This plate closes a drone's round motor housing. The motor stands on top of it and the motor's controller hangs beneath. Datum: motor axis and the housing's rim; x points outboard.

Requirements:

- Housing: 66.8 mm bore, 70 mm outside. Three M3 screws enter radially 3.5 mm below the rim, at 0°, 110° and 250°.
- Motor: 66 mm flat foot with four M3 threads on a 30 mm circle, at 45° to x, screwed from below.
- Controller: 54 mm across and flat on top, held by M2.5 screws from below at (0, −24), (17, 17) and (−17, 17). It must lose its heat through the plate.
- Three motor leads pass at (0, 21.5) in a grommet for an 11 mm hole. There the motor's foot has an opening of 20 × 15 mm and the controller a notch 16 mm wide, open to its edge, so both clear the grommet's 14 mm lips.
- Thrust 60 N upward and torque 1.4 N m, outdoors in rain and propeller wash.
- 600 a year.

Heat and a close round fit both point to turned aluminium, so I take 6061: two chuckings, then a drilling jig.

The disc is 70 mm across and 3 mm thick. With 60 N on the motor's screw circle and 14.5 mm out to the spigot, bending is only about 6 MPa. The thickness gives the controller's M2.5 screws about five turns of thread.

A spigot 7 mm deep and 66.7 mm across centres the plate with 0.05 mm of play a side. Its wall is 3.85 mm, enough for the three radial M3 threads, so thrust passes through these screws in shear. They stand unevenly, so the one at 0° takes 15 N and the other two 22 N each; with the torque these two carry 27 N, which is little for M3. The 59 mm bore inside it leaves room round the controller.

The motor's screws are countersunk from below, so the controller lies flat against the metal. From there the heat spreads to the rim and the housing, which stand in the propeller wash.

The part in CadQuery (millimetres):

```python
"""Motor plate. Closes the pod, carries the motor above and cools the controller below."""

import cadquery as cq

clear = {2.5: 2.9, 3: 3.4, 4: 4.5}
lead_in = 0.4
pod_d = 70
pod_rim = 11.5
pod_wall = 1.6
pod_screw_angles = (0, 110, 250)
pod_screw_z = pod_rim - 3.5
motor_plate_t, spigot_h, spigot_bore, phase_y, phase_hole = 3, 7, 59, 21.5, 11
motor_circle = 30
esc_screws = [(0, -24), (17, 17), (-17, 17)]

spigot_r = pod_d / 2 - pod_wall - 0.05
motor_plate_profile = [(0, 0), (spigot_bore / 2, 0), (spigot_bore / 2, -spigot_h), (spigot_r - lead_in, -spigot_h), (spigot_r, lead_in - spigot_h), (spigot_r, 0),
                       (pod_d / 2, 0), (pod_d / 2, motor_plate_t - lead_in), (pod_d / 2 - lead_in, motor_plate_t), (0, motor_plate_t)]
countersink_d = 6.8

underside = cq.Workplane("XY").workplane(invert=True)
top = cq.Workplane("XY", origin=(0, 0, motor_plate_t))

plate = (
    cq.Workplane("XZ")
    .polyline(motor_plate_profile)
    .close()
    .revolve(360, (0, 0), (0, 1))
    .copyWorkplane(underside)
    .polarArray(motor_circle / 2, 45, 360, 4)
    .cskHole(clear[3], countersink_d, 90)
    .copyWorkplane(top)
    .pushPoints(esc_screws)
    .hole(2.5)
    .copyWorkplane(top)
    .pushPoints([(0, phase_y)])
    .hole(phase_hole)
)

pod_screw = (
    cq.Workplane("YZ", origin=(spigot_bore / 2 - 1, 0, pod_screw_z - pod_rim))
    .circle(3 / 2)
    .extrude(8)
)
for angle in pod_screw_angles:
    plate = plate.cut(pod_screw.rotate((0, 0, 0), (0, 0, 1), angle))

result = plate
```
